Inside each pivot of a lighted mirror a live metal pin turns in an uninsulated brass housing. We want one piece that carries the pin, insulates it, and keeps a sprung contact from falling out while the mirror head is off.

Distances run inward from the housing's face, along the pivot axis:
- housing bore 10 mm; a washer's face closes it at 8.8 mm;
- pin 4 mm across, straight up to 3 mm, with its domed tip at 4 mm;
- contact: a disc 6.4 mm across and 1.4 mm thick, its front rim at 3.4 mm in use, pushed outward by a 6 mm coil spring with 5 N;
- a flange on the head, 13 mm across, must rub on the housing's face and not on this piece.

Load across the pin: 28 N, with a hand leaning on the mirror's rim beside it. The pin turns slowly, without grease, at 6 V in damp air. 60,000 a year.

Carrying, insulating and retaining all suit one nylon moulding: PA6 runs dry on a plated pin and doesn't conduct.

The mouth is the bearing, 4.2 mm across and 2.2 mm long. 28 N over 4 × 2.2 mm is 3.2 MPa, which is low for nylon. It ends at 2.4 mm, before the pin's dome begins. Because the mouth is narrower than the 6.4 mm contact, it also holds that in: with the head off, the contact moves forward by 1 mm and stops.

Behind the mouth the bore is 6.6 mm, so contact and spring slide freely and the wall stays about 1.6 mm thick. The front lies 0.2 mm back from the housing's face, so the flange can't rub on it.

The outside is 9.9 mm across at the rear and slightly narrower in front; the bore widens to the rear. Both are draft for a plain two-part mould. The piece is glued in, since barbs would need room that the bore hasn't got.

The part in CadQuery (millimetres):

```python
"""Cup bush. Its mouth is the pivot pin's bearing, and keeps the contact in while the head is off."""

import cadquery as cq

CUP_BUSH_D = 10
CUP_BUSH_L = 8.8
JOURNAL_L = 2.4
BUSH_PLAY = 0.2
CUP_D = 6.4
PIN_D = 4

r, journal, bore, lean = CUP_BUSH_D / 2 - 0.05, (PIN_D + BUSH_PLAY) / 2, (CUP_D + BUSH_PLAY) / 2, 0.08

# the mouth lies back from the housing's face
result = (
    cq.Workplane("XZ")
    .polyline([
        (journal, BUSH_PLAY),
        (r - lean, BUSH_PLAY),
        (r, CUP_BUSH_L),
        (bore + lean, CUP_BUSH_L),
        (bore, JOURNAL_L),
        (journal, JOURNAL_L),
    ])
    .close()
    .revolve(360, (0, 0, 0), (0, 1, 0))
)
```
